Under each motor of a quadcopter sits a small board with three LEDs, which show the pilot the craft's attitude at dusk. We need the cover that protects them and lets their light out downward and sideways.

Measured upward from the outer face of the motor pod (z = 0, origin on the motor's axis, mm):

- The pod has a recess 28.3 across and 1.2 deep; above it is a round room 25.8 across with its ceiling at z = 4.
- Two 1.6 mm screws go up into the ceiling at (0, ±10). Their heads must not stand out.
- The LED board, 4.8 wide, lies across the ceiling along x and fills z = 3.2 to 4, with its LEDs below it.
- Heads of four motor screws reach down to z = 2.3, at 8 and 9.5 from the axis on the diagonals.
- Grit and grass hit it; 0 to 40 °C.
- The lamp should be inconspicuous when off.
- 400,000 a year.

Light has to pass and grit must not crack it, so the material is polycarbonate. A smoked grade hides the board while the lamp is off.

A spherical cap, 17 mm across and 6.3 mm high, stands below the pod, so the light also leaves sideways. Its wall is 1.2 mm, and a 2 mm fillet joins the cap to its flange. The flange is 28 mm across and 1.2 mm thick; it fills the recess and lies flush with the pod.

Two bosses, 5.3 mm across, rise from the flange to the ceiling at z = 4. The screws therefore clamp solid plastic and don't bend the flange. Wells about 3.3 mm wide sink the heads to z = 2, leaving 2 mm of material under each. The bosses pass between the motor screws.

All shapes are open toward one side or the other, so a plain two-part mould does it. For this the bosses start inside the flange, at z = 0.2, where the dome's hollow reaches 7.30 mm from the axis and the bosses come in to 7.35 mm. If they started on top of the flange, at z = 1.2, where the hollow reaches 7.56 mm, they would overhang it by 0.2 mm, and this undercut would lock the part on the mould's core.

The part in CadQuery (millimetres):

```python
"""Lamp dome. z = 0 at the flange's outer face."""

import math
import cadquery as cq

WALL = 2
POD_BOTTOM = -12
MOTOR_SEAT = -6
LAMP_ROOF = MOTOR_SEAT - WALL
DOME_FLANGE_D = 28
DOME_WALL = 1.2
DOME_D, DOME_HIGH, DOME_BLEND = 17, 6.3, 2
DOME_SCREWS = [(0, 10), (0, -10)]
SMALL_CLEAR_D = 1.8
SMALL_WELL_D = 3.5


def tan(degrees):
    return math.tan(math.radians(degrees))


def Peg(d, root, tip, draft=0.0):
    """A boss or a core pin: d across at the level `root`, and drafted toward the level `tip`."""
    return (
        cq.Workplane("XZ")
        .polyline([(0, root), (d / 2, root), (d / 2 - abs(tip - root) * tan(draft), tip), (0, tip)])
        .close()
        .revolve(360, (0, 0, 0), (0, 1, 0))
    )


DOME_R = (DOME_D ** 2 / 4 + DOME_HIGH ** 2) / (2 * DOME_HIGH)

roof_z = LAMP_ROOF - POD_BOTTOM
centre = (0, 0, DOME_R - DOME_HIGH)
dome = (
    cq.Workplane("XY", origin=centre)
    .sphere(DOME_R)
    .cut(cq.Workplane("XY").box(30, 30, 30, centered=(True, True, False)))
    .union(Peg(DOME_FLANGE_D, DOME_WALL, 0, 2))
    .edges(cq.selectors.RadiusNthSelector(0))
    .fillet(DOME_BLEND)
    .cut(cq.Workplane("XY", origin=centre).sphere(DOME_R - DOME_WALL))
)
for x, y in DOME_SCREWS:
    dome = (
        dome
        .union(Peg(5.3, 0.2, roof_z, 2).translate((x, y, 0)))  # from inside the flange, so that it doesn't overhang the hollow
        .cut(Peg(SMALL_WELL_D - 0.1, -2, roof_z - WALL, 1).translate((x, y, 0)))
        .cut(Peg(SMALL_CLEAR_D, 0, roof_z).translate((x, y, 0)))
    )

result = dome
```
